- Needed: 800,000 a year, four for each toy quadcopter.
- Job: stands under a motor pod, softens landings and keeps the craft from sliding on a table.
- Datum: the pod's flat end face, 6.1 mm in diameter, facing down.
- Pod: central hole of 3.0 mm through a 1.0 mm floor. Above the floor is a well 4.1 mm in diameter.
- Motor leads loop through that well, 2.1 mm above the datum. Nothing may touch them.
- The pod's end should stand 1 to 1.5 mm off the ground.
- Loads: 6 N when a hand presses on the craft; falls of the 29 g craft from 1.5 m onto a hard floor.
- It must go in by hand, and stay in when the craft scrapes along furniture.

Softness and grip call for an elastomer, and 800,000 a year for moulding, so the foot is injection moulded in TPE.

The pad is 5.3 mm across, inside the pod's 6.1 mm end, and 1.2 mm thick, which sets the ground clearance. Its lower edge is rounded by 0.5 mm. Under 6 N the ring of pad round the stem carries 6 / 15 mm² = 0.4 MPa.

A 3.0 mm stem fills the hole through the floor. Above it a 3.7 mm bead catches 0.35 mm all round. The tip narrows to 2.6 mm, so it finds the hole and squeezes through. The soft bead also strips out of the mould's cavity, so no slide is needed. The foot ends 1.8 mm above the pod's end face, 0.3 mm short of the leads.

The model, in OpenSCAD:

```openscad
// Foot. Soft foot; its bead snaps through the pod's floor. z = 0 is the ground; the datum, the pod's end face, lies at z = 1.2.

$fn = 96;

WALL = 1.0;
POD_END_Z = 1.2;

// stem and bead
FOOT_D = 5.3;
FOOT_STEM_D = 3;
FOOT_BEAD_D = 3.7;
FOOT_H = 3;
FOOT_FILLET = 0.5;

stem = FOOT_STEM_D / 2;
neck = POD_END_Z + WALL;

// An outline of (radius, z), revolved about an upright axis.
module turned(outline) {
    rotate_extrude()
        polygon(outline);
}

// Points of an arc about c, from angle a0 to a1.
function arc(c, r, a0, a1, steps = 24) =
    [for (i = [0 : steps])
        let (a = a0 + (a1 - a0) * i / steps)
        c + r * [cos(a), sin(a)]];

turned(concat(
    [[0, 0]],
    arc([FOOT_D / 2 - FOOT_FILLET, FOOT_FILLET], FOOT_FILLET, -90, 0),
    [
        [FOOT_D / 2, POD_END_Z],
        [stem, POD_END_Z],
        [stem, neck],
        [FOOT_BEAD_D / 2, neck],
        [FOOT_BEAD_D / 2, neck + 0.25],
        [stem - 0.2, FOOT_H],
        [0, FOOT_H]
    ]
));
```
